Base of a towed tennis ball thrower, inside a moulded shell. Origin: ground, mid-width; x across, y rearward, mm.

- Underside: z 37.
- Aiming unit: 53 pilot at (55, -110), M4 at ±9, ±31 from it. Its 60 mm wide bearing block is bolted between two 4 mm ribs, welded on below at x 23/87, with 12 mm tabs at y 20/85. Each shot brings 73 N m.
- Its stops, M4: (-29.6, -151), (-29.6, -69).
- Its motor, M4, adjustable 1 mm in x: (-74.5, -138.1), (-64.8, -65.4), (-109.6, -94.5).
- Feet, M6: (±114, -129).
- Axle, 10 mm: y 174, z 60; wheel washers at x ±118.
- Two gussets, 26 x 16 x 4 mm, welded on: x ±89.5 to ±115.5, y 156.5 to 160.5, z 48 to 64.
- Posts, M5: (±127, -35/-15). Frame, M5, with 785 N of handle pull: (-62/0/62, 141).
- Circuit board, M3: (±95, 44/120), (-38, 44), (28, 55/120); antenna over (62, 116). Cover, M4: (±113, 95).
- Resistors, M4, 24 W each: (±41/±131, 18).
- Cable clip, 5 mm: (-104, -46).
- Shell screws, M4, z 55: skin at (0, -199), (±156, 4), leaning 4° and 2°.
- Pressed into the sheet: nuts for the feet, resistors and cover, studs for the stops, standoffs for the circuit board and the shell screws.
- Outdoors; 2,000 a year.

Nearly all the neighbours bolt to one level, so this is a flat sheet with turned-up edges, laser-cut and bent. I take 2.5 mm S355. The ribs below carry most of the 73 N m, and the sheet joins them to the feet and the axle.

Each rib reaches up into slots in the floor with two tabs. Their 0.3 mm of play still lets it stray 0.6 mm sideways at the aiming unit, so a dummy of that unit's block, with its pilot in the floor's hole, is bolted between the ribs while they are welded. Painting follows the welding.

Front and side flanges lean with the shell, so that its screws meet them squarely. A 27 mm upright flange across the rear stiffens the edge beside the frame's screws. It ends 8.5 mm short of each axle lug, and the gussets bridge these gaps, so that the handle's pull reaches the axle. The axle runs through two lugs bent from the same sheet, with their outer faces at x ±118. All bends have a 4 mm inside radius.

The three motor holes are slots with 2 mm between centres, which gives the gear mesh its adjustment. Fifteen slots 8 mm wide let air in and dust out. A 40 x 22 mm window keeps steel away from under the antenna.

The part in CadQuery (millimetres):

```python
"""Tray."""

import math
import cadquery as cq

SKIRT_Z = 37
NECK_Z = 385
SHELL_WALL = 3.5
# a section: nose, bow, front_w, crown_w, rear_w, tail, front_r, rear_r
NECK = (-119, 33, 134, 139, 135, 160, 26, 46)
SHELL_SKIN = {SKIRT_Z: (-200, 38, 148, 160, 156, 168, 30, 46),
              211: (-175, 34, 142, 152, 146, 164, 26, 46),
              NECK_Z: NECK}
SLOT_X = 55
SKIRT_SCREW_Z, SIDE_SCREW_Y = 55, 4
AXLE_Y = 174
AXLE_D = 10
WHEEL_R = 60
LUG_X = 118  # the tray's lugs for the axle
FOOT_X, FOOT_Y = 114, -129
TRAY_T, TRAY_BEND = 2.5, 4  # the sheet, and the inside radius of its bends
TRAY_Z = SKIRT_Z + TRAY_T
REAR_BEND_Y = 156.5
TRAY_FLANGE = 20.5
GUSSET_Z = 48
FRAME_SCREW_Y = 141
FRAME_FOOT_X = (-62, 0, 62)
POST_Y = -25
POST_FOOT_X = 127
CLIP_HOLE = 5
TRAY_CLIP = (-104, -46)
BOARD_AT = (0, 82)
BOARD_SIZE = (200, 86)
BOARD_HOLES = [(sx * (BOARD_SIZE[0] / 2 - 5), sy * (BOARD_SIZE[1] / 2 - 5)) for sx in (-1, 1) for sy in (-1, 1)] + [(-38, -38), (28, -27), (28, 38)]
ANTENNA_X = 62
COVER_EAR = 113
COVER_Y = (-21, 47)
RESISTOR_PITCH = 90
RESISTOR_AT = (86, 18)
AIM_X = SLOT_X
PAN_Y = -110  # the axis that the aiming unit turns about
PAN_RANGE = 10
OVERRUN = 0.6
PAN_BLOCK = (60, 70)
PAN_PILOT = 53
PAN_SCREW_AT = (9, 31)
KEEL_T = 4
KEEL_TABS = (20, 85)
KEEL_TAB_W = 12
MODULE = 1.25
PINION_TEETH = 18
PAN_GEAR = (192, 15, 94)  # teeth of the whole wheel, of the sector; the stops' radius
PAN_MESH = MODULE * (PINION_TEETH + PAN_GEAR[0]) / 2
PAN_MOTOR_TURN = 20
PLATE_SCREWS = [(-8, -27), (26, 38), (-26, 26)]


def polar(r, angle):
    return r * math.cos(math.radians(angle)), r * math.sin(math.radians(angle))


def outline(points):
    """A sketch of a polygon; a point's third number is its own corner radius."""
    sketch = cq.Sketch().polygon([p[:2] for p in [*points, points[0]]])
    for x, y, *own in points:
        if own:
            sketch = sketch.reset().vertices(cq.selectors.NearestToPointSelector((x, y, 0))).fillet(own[0])
    return sketch.reset()


def mirrored(points):
    """A symmetric outline from its +x half."""
    return [*points, *((-x, *rest) for x, *rest in reversed(points))]


def edge_of(at, way):
    """The plane for a bend at a point of the floor, where the sheet ends in the direction way (degrees)."""
    return cq.Plane((*at, SKIRT_Z), (*polar(1, way - 90), 0), (0, 0, 1))


def bend(edge, width, angle):
    """Bends the sheet up along the x axis of the plane edge, whose y points off the sheet."""
    r = TRAY_T + TRAY_BEND
    return (cq.Workplane(edge).transformed(rotate=(90, 0, 0))
            .moveTo(0, TRAY_T / 2).rect(width, TRAY_T)
            .revolve(angle, (0, r), (1, r)))


def flange(edge, width, angle, length, radius=3):
    """A bend and a plain flange with round outer corners."""
    r, a = TRAY_T + TRAY_BEND, math.radians(angle)
    plate = (cq.Workplane(edge)
             .transformed(rotate=(angle, 0, 0), offset=(0, r * math.sin(a), r - r * math.cos(a)))
             .placeSketch(outline(mirrored([(width / 2, 0), (width / 2, length, radius)])))
             .extrude(TRAY_T))
    return bend(edge, width, angle).union(plate)


def section_at(skin, z):
    """The section at height z, on the smooth curve through a skin's given sections."""
    weights = [math.prod((z - b) / (a - b) for b in skin if b != a) for a in skin]
    return [sum(w * v for w, v in zip(weights, column)) for column in zip(*skin.values())]


def half_outline(section):
    """The +x half of a section as tangent arcs (start, handle, end), from nose to tail."""
    def toward(a, b, run):
        return a + (b - a) * run / abs(b - a)

    nose_y, bow, front_w, crown_w, rear_w, tail_y, front_r, rear_r = section
    nose, brow, corner = nose_y * 1j, front_w / 2 + nose_y * 1j, front_w + (nose_y + bow) * 1j
    crown, heel, tail = crown_w + 0j, rear_w + tail_y * 1j, tail_y * 1j
    points = [nose, brow, toward(corner, brow, front_r), corner, toward(corner, crown, front_r), crown,
              toward(heel, crown, rear_r), heel, heel - rear_r]
    points += [(points[-1] + tail) / 2, tail]
    return [points[i:i + 3] for i in range(0, len(points) - 1, 2)]


def on_skin(skin, t, z):
    """The point at station t of the outline and at height z."""
    arcs = half_outline(section_at(skin, z))
    i = min(int(t), len(arcs) - 1)
    (a, b, c), f = arcs[i], t - i
    p = a * (1 - f) ** 2 + 2 * b * f * (1 - f) + c * f * f
    return cq.Vector(p.real, p.imag, z)


def skirt_screw_planes():
    """The seats of the three skirt screws: x runs along the wall, y up it, z out of it."""
    t = min((2 + k / 500 for k in range(500)), key=lambda t: abs(on_skin(SHELL_SKIN, t, SKIRT_SCREW_Z).y - SIDE_SCREW_Y))
    planes = []
    for station, way in ((0, cq.Vector(1, 0, 0)), (t, cq.Vector(0, 1, 0))):
        low, seat, high = (on_skin(SHELL_SKIN, station, SKIRT_SCREW_Z + dz) for dz in (-10, 0, 10))
        planes.append(cq.Plane(seat, way, way.cross(high - low)))
    side = planes[1]
    return [*planes, cq.Plane((-side.origin.x, side.origin.y, side.origin.z), (0, -1, 0), (-side.zDir.x, 0, side.zDir.z))]


PAN_SCREWS = [(AIM_X + sx * PAN_SCREW_AT[0], PAN_Y + sy * PAN_SCREW_AT[1]) for sx in (-1, 1) for sy in (-1, 1)]
KEEL_X = [AIM_X + side * (PAN_BLOCK[0] + KEEL_T) / 2 for side in (-1, 1)]
RESISTOR_SCREWS = [(side * RESISTOR_AT[0] + end * RESISTOR_PITCH / 2, RESISTOR_AT[1]) for side in (-1, 1) for end in (-1, 1)]
POST_FEET = (-10, 10)
TRAY_SCREWS = [(side * POST_FOOT_X, POST_Y + y) for side in (-1, 1) for y in POST_FEET] + [(x, FRAME_SCREW_Y) for x in FRAME_FOOT_X]
COVER_SCREWS = [(BOARD_AT[0] + side * COVER_EAR, BOARD_AT[1] + sum(COVER_Y) / 2) for side in (-1, 1)]
SKIRT_STANDOFF = 10


def stop_place(gear, travel, side, d=4):
    """Where a pin of diameter d meets the sector's flank, OVERRUN past that travel."""
    teeth, span, stop_r = gear
    half_span = span * 180 / teeth
    return polar(stop_r, side * (half_span + travel + OVERRUN + math.degrees(math.asin(d / 2 / stop_r))))


PAN_STOPS = [(AIM_X - x, PAN_Y - y) for x, y in (stop_place(PAN_GEAR, PAN_RANGE, side) for side in (-1, 1))]


def plate_screw_place(x, y):
    """A screw of the pan drive's plate, on the floor."""
    c, s = polar(1, PAN_MOTOR_TURN)
    return AIM_X - PAN_MESH + x * c - y * s, PAN_Y + x * s + y * c


def skirt_standoffs():
    return [cq.Plane(seat.origin - seat.zDir * (SHELL_WALL * math.hypot(seat.zDir.x, seat.zDir.y) + SKIRT_STANDOFF), seat.xDir, seat.zDir)
            for seat in skirt_screw_planes()]


floor, standoffs = cq.Workplane("XY", origin=(0, 0, SKIRT_Z)), skirt_standoffs()
leans = [math.asin(s.zDir.z) for s in standoffs]
front, side, _ = (max(abs(s.origin.x), abs(s.origin.y)) + (s.origin.z - TRAY_Z - TRAY_BEND) * math.tan(a) - TRAY_BEND / math.cos(a) for s, a in zip(standoffs, leans))
front_w, side_y, lug_y, lug = 120, (-110, 102), (116, 153), LUG_X - TRAY_T - TRAY_BEND
rear_w, rear, relief = 2 * lug - 9, REAR_BEND_Y, 3.5

tray = floor.placeSketch(outline(mirrored([
    (front_w / 2, -front), (front_w / 2, relief - front), (122, -164, 20), (side - relief, -135, 20), (side - relief, side_y[0]), (side, side_y[0]),
    (side, side_y[1]), (lug - relief, side_y[1], 7.5), (lug - relief, lug_y[0], 3), (lug, lug_y[0]), (lug, lug_y[1]),
    (rear_w / 2, lug_y[1], 3), (rear_w / 2, rear)]))).extrude(TRAY_T)
tray = tray.union(flange(edge_of((0, rear), 90), rear_w, 90, TRAY_FLANGE))  # carries the frame's load across to the lugs
tray = tray.union(flange(edge_of((0, -front), -90), front_w, 90 + math.degrees(leans[0]), TRAY_FLANGE))
root = TRAY_Z + TRAY_BEND
ear = outline([(lug_y[0], root), (lug_y[1], root), (lug_y[1], GUSSET_Z - 1), (AXLE_Y + 13, GUSSET_Z - 1, 10), (AXLE_Y + 13, WHEEL_R + 14, 10), (lug_y[0], WHEEL_R + 14, 10)])
for s in (-1, 1):
    length = side_y[1] - side_y[0]
    tray = tray.union(flange(edge_of((s * side, sum(side_y) / 2), 90 - 90 * s), length, 90 + math.degrees(leans[1]), TRAY_FLANGE))
    tray = tray.union(bend(edge_of((s * lug, sum(lug_y) / 2), 90 - 90 * s), lug_y[1] - lug_y[0], 90))
    tray = tray.union(cq.Workplane("YZ", origin=(s * LUG_X, 0, 0)).placeSketch(ear).extrude(-s * TRAY_T))

tray = tray.cut(cq.Workplane("YZ", origin=(0, AXLE_Y, WHEEL_R)).cylinder(2 * LUG_X + 8, (AXLE_D + 0.2) / 2))
for standoff in standoffs:
    tray = tray.cut(cq.Workplane(standoff).cylinder(8, 7.1 / 2))

for d, places in ((PAN_PILOT + 0.2, [(AIM_X, PAN_Y)]),
                  (4.5, PAN_SCREWS),
                  (4, PAN_STOPS),
                  (5.4, RESISTOR_SCREWS + COVER_SCREWS),
                  (8.7, [(s * FOOT_X, FOOT_Y) for s in (-1, 1)]),
                  (5.5, TRAY_SCREWS),
                  (4.2, [(BOARD_AT[0] + x, BOARD_AT[1] + y) for x, y in BOARD_HOLES]),
                  (CLIP_HOLE, [TRAY_CLIP])):
    tray = tray.cut(floor.pushPoints(places).circle(d / 2).extrude(TRAY_T))

# no steel under the antenna
tray = tray.cut(floor.pushPoints([(BOARD_AT[0] + ANTENNA_X, BOARD_AT[1] + 34)]).rect(40, 22).extrude(TRAY_T).edges("|Z").fillet(4))
for middle, count, length in (((-36, -28), 6, 52), ((AIM_X, -26), 3, 74), ((-48, 86), 6, 54)):  # air comes in, felt dust falls out
    tray = tray.cut(floor.center(*middle).rarray(14, 1, count, 1).slot2D(length, 8, 90).extrude(TRAY_T))
tray = tray.cut(floor.pushPoints([(x, y) for x in KEEL_X for y in KEEL_TABS])
                .rect(KEEL_T + 0.3, KEEL_TAB_W + 3).extrude(TRAY_T).edges("|Z").fillet(1.5))
# the pan drive's backlash is set here
tray = tray.cut(floor.pushPoints([plate_screw_place(*p) for p in PLATE_SCREWS]).slot2D(2 + 4.5, 4.5).extrude(TRAY_T))

result = tray
```
